- Finger cap for one end of the cross handle on a funnel's stopper. Pushed on by hand or with a small press, it is meant to stay for good.
- Datum: the shoulder of the handle's bar, 7.6 mm across, on which the cap's mouth rests.
- The acetal peg beyond it is 5.05 mm across and 11 mm long, parallel for 6 mm and then tapering by 1 degree a side. Its root has a 0.5 mm radius.
- A bead of 5.25 mm stands on the peg from 3 to 4 mm out. Its outer flank rises at 15 degrees, its inner one at 30.
- The cap must also keep the bar from sliding through the stopper's hole, which is 7.5 mm wide and opens to 7.8 mm.
- Room: 24 mm outward from the shoulder.
- A finger pushes sideways with 40 N at the outer end.
- Solvent splashes, up to 60 °C.
- Two per funnel: 10,000 a year.

Ten thousand pieces a year pay for a small mould, and polypropylene stretches over a bead without cracking. The cap is 13.5 mm long, enough for a fingertip.

The bore is 5.0 mm and parallel for 6 mm, so that it grips the peg, and has 1 degree of draft beyond. It is 12 mm deep, which clears the peg's end by 1 mm. A groove of 5.25 mm takes the bead with 0.1 mm to spare at each end. Going on, the bore stretches by about 5%. The groove is equally shallow, and its flank toward the mouth slopes at 30 degrees, so the cap strips off the core pin. A deeper catch would hold better but strip worse.

The lip is 9 mm across and cannot enter the stopper's hole. From there the cap steps down to 7.2 mm, with a 1.1 mm wall. Behind the lip the wall is 1.8 mm and may show some sink. A 0.5 mm chamfer at the mouth leads the peg in and clears its root.

The part in CadQuery (millimetres):

```python
"""Stopper grip."""

from math import radians, tan
import cadquery as cq

DRAFT = 1
SEAT_L = 6  # peg and bore are parallel so far, and follow the draft beyond
SNAP_D, SNAP_Z, SNAP_L = 5.25, 3, 1  # the bead snaps into a groove 5% over the bore, which strips off the core pin
SNAP_RAMP, SNAP_CATCH, SNAP_PLAY = 15, 30, 0.1  # angles of lead-in and catch; the groove is longer at each end
LIP_D, LIP_L, STEP_L = 9, 0.9, 0.2
FLARE_D, FLARE_END_D, FLARE_L = 8.6, 7.7, 5.4
GRIP_D, GRIP_END_D, GRIP_END_R, GRIP_L = 7.2, 6.6, 1.2, 13.5
GRIP_BORE_D, GRIP_BORE_L, GRIP_LEAD_IN = 5, 12, 0.5


def drafted_r(d, z):
    """Radius of a peg or a grip's bore beyond its seat of diameter d, z from the grip's mouth."""
    return d / 2 - (z - SEAT_L) * tan(radians(DRAFT))


def snap(d, z0, z1):
    """Lead-in, crest and catch of a peg's bead or a grip's groove on a seat of diameter d; the crest runs from z0 to z1."""
    rise = (SNAP_D - d) / 2
    return [(d / 2, z1 + rise / tan(radians(SNAP_RAMP))), (SNAP_D / 2, z1),
            (SNAP_D / 2, z0), (d / 2, z0 - rise / tan(radians(SNAP_CATCH)))]


grip = (
    cq.Workplane("XZ")
    .polyline([(0, GRIP_L), (0, GRIP_BORE_L), (drafted_r(GRIP_BORE_D, GRIP_BORE_L), GRIP_BORE_L),
               (GRIP_BORE_D / 2, SEAT_L), *snap(GRIP_BORE_D, SNAP_Z - SNAP_PLAY, SNAP_Z + SNAP_L + SNAP_PLAY),
               (GRIP_BORE_D / 2, GRIP_LEAD_IN), (GRIP_BORE_D / 2 + GRIP_LEAD_IN, 0), (LIP_D / 2, 0),
               (LIP_D / 2 - LIP_L * tan(radians(DRAFT)), LIP_L), (FLARE_D / 2, LIP_L + STEP_L),
               (FLARE_END_D / 2, FLARE_L), (GRIP_D / 2, FLARE_L + STEP_L), (GRIP_END_D / 2, GRIP_L)])
    .close()
    .revolve(360, (0, 0), (0, 1))
    .edges(cq.selectors.NearestToPointSelector((0, 0, GRIP_BORE_L))).fillet(0.5)
    .edges(">Z").fillet(GRIP_END_R)
)

result = grip
```
